Take the centre of a robot's right shoulder joint as datum, with the arm hanging. This shell covers the front half of the upper arm, including the rounded shoulder, and moves with the arm as it lifts up to 100° sideways. The arm's metal link has its front face 43 mm ahead, with Ø3.4 holes 10 mm to each side and 52 mm down, for screws that come from behind. Loose cores run down that face and reach 46.5 mm ahead. A fixed shoulder cap begins 52 mm ahead. The rear shell meets this one 3 mm behind the centre, and the elbow's cover starts 151 mm down. It bears only its own weight and visitors' hands. 20 a year.

Between the cores and the shoulder cap there are 5.5 mm, and the shell has to turn in that gap without touching either. A wall of 2.5 mm fits. At its fullest the surface lies 51 mm ahead, so 1 mm is left to the cap.

I sinter it in PA12 and paint it white. The form is the front half of an oval tube, domed over the shoulder and slimmer towards the elbow. It ends 149 mm down, 2 mm before the elbow's cover.

Screw heads should not show in front. Two short Ø9 posts reach from the wall back to the link and hold brass M3 inserts. The screws come from behind, through the link, and can clamp the rear shell at the same time.

The rear edge stops 0.3 mm short of the parting plane. With the same on the other shell, the seam is 0.6 mm.

CAD program (CadQuery, mm):

```python
"""Right arm front shell."""

import math
import cadquery as cq

SMALL_LENGTH = 74  # shoulders, upper arms, elbows and ankles
ARM_WALL = 6
YAW_FACE = 76
ARM_FIX = (10, 24)
ARM_HALF = SMALL_LENGTH / 2 + ARM_WALL

INSERT_D, INSERT_L = 4, 4
WALL = 2.5
SEAM = 0.3  # half the gap between two shells
POST_D = 9


def even_rows(rows, step):
    """Rows at even steps, on curves that pass through the given ones and never overshoot them."""
    runs = [math.hypot(b[0] - a[0], sum(abs(v - u) for u, v in zip(a[1:5], b[1:5])) / 4) for a, b in zip(rows, rows[1:])]
    rates = [[(v - u) / h for u, v in zip(a, b)] for a, b, h in zip(rows, rows[1:], runs)]
    slopes = [rates[0], *([2 * p * q / (p + q) if p * q > 0 else 0 for p, q in zip(a, b)] for a, b in zip(rates, rates[1:])), rates[-1]]
    starts = [sum(runs[:k]) for k in range(len(runs) + 1)]
    count, out = max(round(starts[-1] / step), 3), []
    for i in range(count + 1):
        at = i * starts[-1] / count
        k = max(j for j in range(len(runs)) if starts[j] <= at)
        t, h = (at - starts[k]) / runs[k], runs[k]
        out.append([(1 + 2 * t) * (1 - t) ** 2 * a + t * (1 - t) ** 2 * h * p + t * t * (3 - 2 * t) * b + t * t * (t - 1) * h * q
                    for a, b, p, q in zip(rows[k], rows[k + 1], slopes[k], slopes[k + 1])])
    return out


def inset_rows(rows, inset):
    """The rows of the surface that lies inset under the skin; it runs a little past the skin's open end."""
    out, last = [], len(rows) - 1
    for k, row in enumerate(rows):
        below, above = rows[max(k - 1, 0)], rows[min(k + 1, last)]
        flares = [s * (above[i] - below[i]) / (above[0] - below[0]) for i, s in zip(range(1, 5), (-1, 1, -1, 1))]
        rise = inset * math.sin(math.atan(sum(flares) / 4)) if k else -0.2 * inset
        edges = [row[i] + s * (flare * rise - inset * math.hypot(1, flare)) for i, s, flare in zip(range(1, 5), (-1, 1, -1, 1), flares)]
        out.append((row[0] + rise, *edges, *row[5:]))
    return out


def oval_point(row, angle):
    z, x0, x1, y0, y1, front_power, back_power = row
    across, ahead = math.sin(angle), math.cos(angle)
    power = front_power if ahead > 0 else back_power
    reach = (abs(across) ** power + abs(ahead) ** power) ** (-1 / power)
    return cq.Vector((x0 + x1 + (x1 - x0) * reach * across) / 2, (y0 + y1 - (y1 - y0) * reach * ahead) / 2, z)


def oval_section(row, points=8):
    count = 4 * points
    spots = [oval_point(row, math.pi * (2 * k / count - 1) + 0.1) for k in range(count)]
    return cq.Wire.assembleEdges([cq.Edge.makeSpline(spots, periodic=True, parameters=list(range(count + 1)))])


def body(skin, inset=0):
    sections = [oval_section(row) for row in inset_rows(skin, inset)]
    return cq.Workplane(obj=cq.Solid.makeLoft(sections, False))


ARM_SKIN = even_rows(
    [(-153, -41, 43, -43, 41, 2.1, 2.1), (-120, -41, 43, -45, 41, 2.2, 2.2), (-76, -44, 44, -50, 43, 2.6, 2.3), (-35, -47, 47, -51, 44, 2.8, 2.6), (0, -48, 48, -50, 44, 3.4, 3.2),
     (22, -43, 43, -49, 43, 3.8, 3.4), (37, -31, 31, -45, 41, 3.8, 3.4), (44, -19, 19, -37, 35, 3.4, 3), (47, -7, 7, -22, 20, 3, 3)], step=14)
ARM_SPLIT, ARM_FOOT = 3, 1 - YAW_FACE - SMALL_LENGTH
ARM_SPOTS = [(ARM_FIX[0], 0), (-ARM_FIX[0], 0)]

# the front half of the skin, cut off at the foot
front = cq.Workplane("XY").box(200, 100, 300, centered=(True, False, False)).translate((0, ARM_SPLIT - SEAM - 100, ARM_FOOT))
shell = body(ARM_SKIN).cut(body(ARM_SKIN, WALL)).intersect(front)

# Posts from the frame out to the wall, with a hole for a brass insert.
frame = cq.Workplane("XZ", origin=(0, -ARM_HALF, ARM_FIX[1] - YAW_FACE)).pushPoints(ARM_SPOTS)
posts = frame.circle(POST_D / 2).extrude(30).intersect(body(ARM_SKIN, 1))
holes = frame.circle(INSERT_D / 2).extrude(INSERT_L + 2)
shell = shell.union(posts).cut(holes)

result = shell.mirror("YZ")
```
